A small vacuum tank is made from a length of rectangular steel tube, 120 x 80 mm outside with 2 mm walls and 4 mm outer corners. Design the piece that closes it; the same piece serves both ends.

Its datum is the centre of the tube's section, with the 120 mm side level. Two units with G1/8 threads, 6 mm long, screw into each end, at 41 and 6 mm to the left and 19.5 mm above centre. Their hexagons are up to 17 mm across. A mounting foot, 50 x 18 x 5 mm, is attached outside at the lower edge, 30 mm to the right.

Inside is a vacuum of up to 1 bar, drawn and released many times a day. The joints must stay airtight, with some condensation inside. With two per tank, the need is 240 a year.

A flat plate of the tube's own outline, 120 x 80 mm with 4 mm corners, closes the end and leaves its whole edge open for an airtight weld. It is laser cut from S235, which welds readily to tube and foot.

The vacuum hardly matters for strength. One bar on a free field of 116 x 76 mm bends a 6 mm plate to less than 10 MPa. The ports set the thickness: 6 mm takes the whole 6 mm thread of a G1/8 unit, between six and seven turns, so no separate bosses have to be welded on and sealed.

The two holes are drilled and tapped right through, 35 mm apart, which leaves room for a spanner on 17 mm hexagons. They lie in the upper left, clear of the foot at the lower right.

The model, in OpenSCAD:

```openscad
// Tank end.

$fn = 96;
eps = 0.01;

G18 = 9.73;
FRAME_Z = 75;  // with SOCKET it gives FRAME_BACK, the height of the tank's underside on the scale of TANK_PORT_Z
SOCKET = 45;
FRAME_BACK = FRAME_Z - SOCKET / 2;
TANK = [120, 80];
TANK_CORNER = 4;
TANK_END_T = 6;
TANK_PORTS = [-41, -6];
TANK_PORT_Z = 112;

module plain_plate(size, t, corner) {
    linear_extrude(t)
        offset(r = corner)
            offset(delta = -corner)
                square(size, center = true);
}

module through(places, d, t) {
    for (at = places)
        translate([at[0], at[1], -eps])
            cylinder(d = d, h = t + 2 * eps);
}

TANK_END_HOLES = [for (x = TANK_PORTS) [x, TANK_PORT_Z - FRAME_BACK - TANK[1] / 2]];

difference() {
    plain_plate(TANK, TANK_END_T, TANK_CORNER);
    through(TANK_END_HOLES, G18, TANK_END_T);
}
```
